A 7 mm power lead enters the side of our servo motor and needs a hood that turns it forward and seals it to IP55. Distances run rearward from the joint between frame and rear bracket; heights are from the frame's flat side.

- Lead window: centred at -5.4 mm.
- Rear bracket: a bare strip from 0 to 5 mm, 0.2 mm below the side, with two M2.5 threads at 2.5 mm, 15 mm apart. The frame's wall is too thin for threads.
- Seal: flat rubber 21 mm wide and 2 mm thick, from -15.5 to -0.2 mm, to be pressed to 1.55 mm. At its front a neck 9.4 mm wide and 3.6 mm long surrounds the lead, whose axis is 5.6 mm high.
- A clamp crimped on the lead inside the hood has ears reaching 6.2 mm to each side.

Somebody will lift the 1.7 kg motor by this lead: 1.7 x 9.81 = 17 N. The cores carry 200 V, so any metal must be earthed. Height is limited to 15 mm, and another outlet starts at 7.5 mm. Quantity: 20,000 a year.

Both threads lie at one end, 18 mm from the seal's front edge, so the hood must press that edge as a stiff lever. Die-cast A380 is about seven times as stiff as a filled plastic. It also lets the two feet earth the hood, as they stay bare on the bracket's bare strip.

The feet, 4.8 x 7 mm each, meet the bracket when the seal is down to 1.55 mm. That limits the squeeze to 22.5% and holds the hood level.

The hood is 21 mm square and 12 mm high, with 1.8 mm walls. Its front wall is 3.6 mm thick, to match the rubber neck. The opening there is 9 mm wide and squeezes the neck by 0.2 mm a side. The clamp's ears overlap it by 1.7 mm a side, so a pull on the lead ends in this wall and not at the solder joints. A 1.5 mm partition presses the seal's rear edge.

At the screws the hood drops to 3.5 mm, which suits short screws.

The model, in CadQuery:

```python
"""Lead hood. Cast in metal, as its screws stand at one end of its seal; its bare feet earth it.

x runs rearward from a point 5 mm in front of the joint between frame and rear bracket; z is the height from the frame's flat side.
BAND_Z (the joint), HOOD_Z (x = 0) and HOOD_SCREW_Z are distances from the motor's front flange face.
"""

import cadquery as cq

BAND_Z = 86.5
BAND_T = 5
CAST_DRAFT = 1.5
CORE_DRAFT = 4
PLATE_HOLE = 2.8
HOOD_Z, HOOD_W, HOOD_H, HOOD_WALL, HOOD_BEVEL, HOOD_EAR = 81.5, 21, 12, 1.8, 3.5, 3.5
HOOD_PITCH = 15
HOOD_SCREW_Z = BAND_Z + BAND_T / 2
HOOD_GAP = 1.55
HOOD_SEAL_END = 4.8
HOOD_FLAT = 0.2
HOOD_FRONT = 3.6
LEAD_H = 5.6
ARCH_R = 4.5


def looking_down(z):
    return cq.Workplane(cq.Plane((0, 0, z), (1, 0, 0), (0, 0, -1)))


def hood_block(inset, start, end, taper):
    """The hood's bevelled and drafted form, or its hollow."""
    half, top, bevel = HOOD_W / 2 - inset, HOOD_H - inset, HOOD_BEVEL - 0.6 * inset
    block = (
        cq.Workplane("XY", origin=((start + end) / 2, 0, HOOD_GAP))
        .rect(end - start, 2 * half)
        .extrude(top - HOOD_GAP, taper=taper)
    )
    # a 45 degree roof, whose slopes are the bevels
    ridge = half - bevel + top
    roof = cq.Workplane("YZ").polyline([(-ridge, 0), (ridge, 0), (0, ridge)]).close().extrude(HOOD_W, both=True)
    return block.intersect(roof)


def hood_arch(r):
    """The opening for the cable in the hood's front."""
    return (
        cq.Workplane("YZ", origin=(-HOOD_W / 2, 0, 0))
        .moveTo(r, LEAD_H)
        .lineTo(r + 0.4, HOOD_GAP)
        .lineTo(-r - 0.4, HOOD_GAP)
        .lineTo(-r, LEAD_H)
        .threePointArc((0, LEAD_H + r), (r, LEAD_H))
        .close()
    )


def hood_room():
    length = HOOD_W / 2 - HOOD_WALL - HOOD_SEAL_END
    pocket = (
        cq.Workplane("XY", origin=(HOOD_SEAL_END + length / 2, 0, HOOD_GAP))
        .rect(length, 5.6)
        .extrude(HOOD_H - HOOD_WALL - HOOD_GAP, taper=CORE_DRAFT)
    )
    return (
        hood_block(HOOD_WALL, HOOD_FRONT - HOOD_W / 2, HOOD_SEAL_END - 1.5, CORE_DRAFT)
        .union(pocket)
        .union(hood_arch(ARCH_R).extrude(HOOD_W / 2))
    )


screw_x = HOOD_SCREW_Z - HOOD_Z
hood = hood_block(0, -HOOD_W / 2, HOOD_W / 2, CAST_DRAFT)

ear = cq.Sketch().rect(10.4, 10.4).vertices().fillet(3)
for side in (-1, 1):
    hood = hood.cut(
        looking_down(HOOD_H)
        .center(screw_x + 2, side * (HOOD_PITCH + 4) / 2)
        .placeSketch(ear)
        .extrude(HOOD_H - HOOD_EAR, taper=2)
    )

hood = hood.cut(hood_room())

# the screws clamp these feet, which hold the hood level on its seal
feet = (
    looking_down(HOOD_GAP)
    .center(screw_x, 0)
    .rarray(1, HOOD_PITCH - 1, 1, 2)
    .rect(BAND_T - 0.2, HOOD_W - HOOD_PITCH + 1)
    .extrude(HOOD_GAP + HOOD_FLAT, taper=CAST_DRAFT)
)
hood = hood.union(feet)

hood = (
    hood.copyWorkplane(cq.Workplane("XY", origin=(screw_x, 0, HOOD_H)))
    .rarray(1, HOOD_PITCH, 1, 2)
    .hole(PLATE_HOLE)
)

result = hood
```
